- Guides a sewing machine's feed bar sideways, so that the feed dog's teeth stay in the middle of their slots; they have only 0.25 mm on each side.
- Datum: the bar's middle plane, and the underside of the throat plate above it.
- Bar: steel, 5 mm thick, its top about 14 mm and its bottom about 25 mm below the plate. It moves 3.7 mm lengthwise and about 2 mm up and down, 4,500 times a minute.
- The bar runs in a milled way in the arm, 10 mm wide, 27 mm deep and 14 mm long, centred on the bar.
- An M3 countersunk screw comes down through the plate on the middle plane.
- Sideways load: up to 20 N.
- Lint falls in from the dog's end and should not get past. A wick brings oil.
- 400 pieces a year.

A steel bar slides here all day with little oil, so the guide is phosphor bronze. At 20 N the pressure is only about 0.2 MPa; fit matters more than strength.

It is a block that hangs from the throat plate and straddles the bar. The slot is 5.06 mm wide, 0.03 mm on each side, far less than the teeth's 0.25 mm. It is open below and ends 10.5 mm under the plate, which leaves about 3 mm above the bar for its rise.

The block is 9.94 mm wide and stops 0.2 mm above the way's floor. Beside the bar it thus nearly fills the way and holds back lint. But the slot leaves a gap 5 mm wide and about 3 mm high over the bar, and one about 2 mm high under it, and lint would get past there. So a soft felt 2 mm thick is glued on its dog end across the slot with an oil-proof glue, with an opening 5 mm wide from 14 to 23 mm below the plate, the height that the bar fills both when low (14 to 25 mm) and when risen by 2 mm (12 to 23 mm). Slits on the middle plane, from the opening up to the slot's end and down to the felt's lower edge, let the felt yield to the bar's 2 mm and still go over the bar. The felt wears where the bar works in it; it comes out with the throat plate, and can then be renewed. The model shows felt and block as one solid, and the slits 0.2 mm wide. The block is 10 mm long, 12 mm with the felt, which is enough to guide and easy to lower in. The cheeks are 2.4 mm thick and are backed by the way's walls.

The solid top takes an M3 thread 6 mm deep. The block is milled, with 1.6 mm corners in the slot for the cutter, and tapped in a jig.

CAD program (CadQuery, mm):

```python
"""Bar guide. It hangs from the throat plate, keeps the dog in the middle of its slots, and holds back lint with a felt on its dog end.

Drawn where it stands in the machine: x runs along the bar, whose middle plane is y = 13.5; the plate's underside is z = 81."""

import cadquery as cq

DECK_Z = 81
RUN = 0.03
PITCH = 0.5  # M3
WAY_Y = (8.5, 18.5)
WAY_Z = 54
BAR_GUIDE_X = 34
LEVER_Y = 16
LEVER_T = 5
BAR_GUIDE_SCREW = (BAR_GUIDE_X, LEVER_Y - LEVER_T / 2)
FELT_T, FELT_TOP, SLIT = 2, 73, 0.2
FELT_X = BAR_GUIDE_X - 5 - FELT_T  # the dog lies toward -x
FELT_OPENING = (58, 67)  # z that the bar fills both when low and when risen


def block(y0, y1, z0, z1, x0=BAR_GUIDE_X - 5, long=10):
    """A block along x; unless told otherwise, 10 long and centred on the guide."""
    return cq.Workplane("XY", origin=(x0, y0, z0)).box(long, y1 - y0, z1 - z0, centered=False)


(y0, y1), near, far = WAY_Y, LEVER_Y - LEVER_T - RUN, LEVER_Y + RUN
slot = block(near, far, WAY_Z - 5, 70.5).edges("|X").fillet(1.6)

# Felt, glued on the bronze block and drawn in one with it; it is slit on the bar's middle plane.
middle = LEVER_Y - LEVER_T / 2
felt = (
    block(y0 + RUN, y1 - RUN, WAY_Z + 0.2, FELT_TOP, FELT_X, FELT_T)
    .cut(block(LEVER_Y - LEVER_T, LEVER_Y, *FELT_OPENING, FELT_X, FELT_T))
    .cut(block(middle - SLIT / 2, middle + SLIT / 2, WAY_Z, 70.5, FELT_X, FELT_T))
)

# Blind thread, with the tap drill running on.
result = (
    block(y0 + RUN, y1 - RUN, WAY_Z + 0.2, DECK_Z)
    .cut(slot)
    .faces(">Z")
    .workplane(origin=(0, 0, DECK_Z))
    .pushPoints([BAR_GUIDE_SCREW])
    .cboreHole(3 - PITCH, 3, 6, depth=6 + 2 * PITCH)
    .union(felt)
)
```
